- Carries one driven wheel of a toy robot and joins it to its gear.
- Positions along the axis, from the inner end of the inner bearing:
  - bearing, 0 to 2.6 mm, bore 2.62
  - gear, 2.8 to 10.5 mm, bore 2.45
  - gear cover with a bearing hole, 10.7 to 13.3 mm, bore 3.62
  - wheel, 13.5 to 20.5 mm, bore 2.45
- Gear and wheel are acetal and must turn with the axle; the cover goes between them first. Each needs a definite end position.
- Free room inward of zero: 1.7 mm.
- Worst loads: 51 N across the wheel's middle, standing; 77 mN m at a jammed wheel.
- Indoor use, some damp.
- Yearly need: 200,000.

The wheel overhangs its outer bearing by 5 mm, so 51 N there gives 24 N at the inner bearing and 219 N mm where the gear ends. On a 2.5 mm shaft that is 143 MPa, fit for steel and too much for plastic. Torque adds only 25 MPa of shear.

A 3.5 mm collar, 3 mm long, does two jobs. It runs in the cover's hole, and its two faces are the stops that gear and wheel are pressed up to. Because the hole is larger than the rest of the shaft, the cover slips on before the wheel.

At this volume the shape suits cold heading: wire is cut to length and the collar upset, with almost no waste. Knurls are rolled on afterwards under gear and wheel to carry the torque, then the axle is nickel plated against rust. On a plain shaft gear and wheel would hold by friction alone, which fades as acetal creeps. The knurls are 2.65 mm across and run from 4.8 to 11.2 mm and from 15.2 to 20.7 mm, counted from the axle's inner end. Their 26 ridges bite 0.1 mm into the bores, where a jammed wheel loads the acetal with about 4 MPa. The grooves between them are 2.35 mm across; there the 51 N give 163 MPa and the torque 30 MPa of shear, still fit for steel. The axle is 21.5 mm long, and 0.3 mm chamfers start both presses.

The part in CadQuery (millimetres):

```python
"""Drive axle. Its inner end lies on z = 0 and z points toward the wheel; the brief's zero, the inner end of the inner bearing, is at z = 1.2. The _X values count from the robot's middle."""

import math

import cadquery as cq

OUTPUT_X = 47
OUTPUT_W = 3.2
AXLE_D, AXLE_X, AXLE_L = 2.5, 38.5, 21.5
AXLE_COLLAR_D = 3.5  # it runs in the gear cover, whose bore clears the knurl; output gear and wheel are pressed up to it
WHEEL_X = 53.2
KNURLS = [(4.8, OUTPUT_X + OUTPUT_W - AXLE_X - 0.5), (WHEEL_X - AXLE_X + 0.5, AXLE_L - 0.8)]  # from and to, under the output gear and the wheel
KNURL_D, KNURL_ROOT_D, KNURL_RIDGES = AXLE_D + 0.15, AXLE_D - 0.15, 26  # rolling raises the ridges out of the grooves between them


def axle_profile():
    r, collar, start, end, edge = AXLE_D / 2, AXLE_COLLAR_D / 2, OUTPUT_X + OUTPUT_W - AXLE_X, WHEEL_X - AXLE_X, 0.3
    return [(0, 0), (r - edge, 0), (r, edge), (r, start), (collar, start), (collar, end), (r, end), (r, AXLE_L - edge), (r - edge, AXLE_L), (0, AXLE_L)]


def knurl_profile():
    """The ridges and grooves, seen along the axle."""
    points = []
    for k in range(2 * KNURL_RIDGES):
        r, angle = (KNURL_D if k % 2 else KNURL_ROOT_D) / 2, math.pi * k / KNURL_RIDGES
        points.append((r * math.cos(angle), r * math.sin(angle)))
    return points


axle = cq.Workplane("XZ").polyline(axle_profile()).close().revolve(360, (0, 0, 0), (0, 1, 0))
for start, end in KNURLS:  # each knurl takes the place of the plain shaft
    plane = cq.Workplane("XY", origin=(0, 0, start))
    shaft = plane.circle(AXLE_D).extrude(end - start)
    knurl = plane.polyline(knurl_profile()).close().extrude(end - start)
    axle = axle.cut(shaft).union(knurl)

result = axle
```
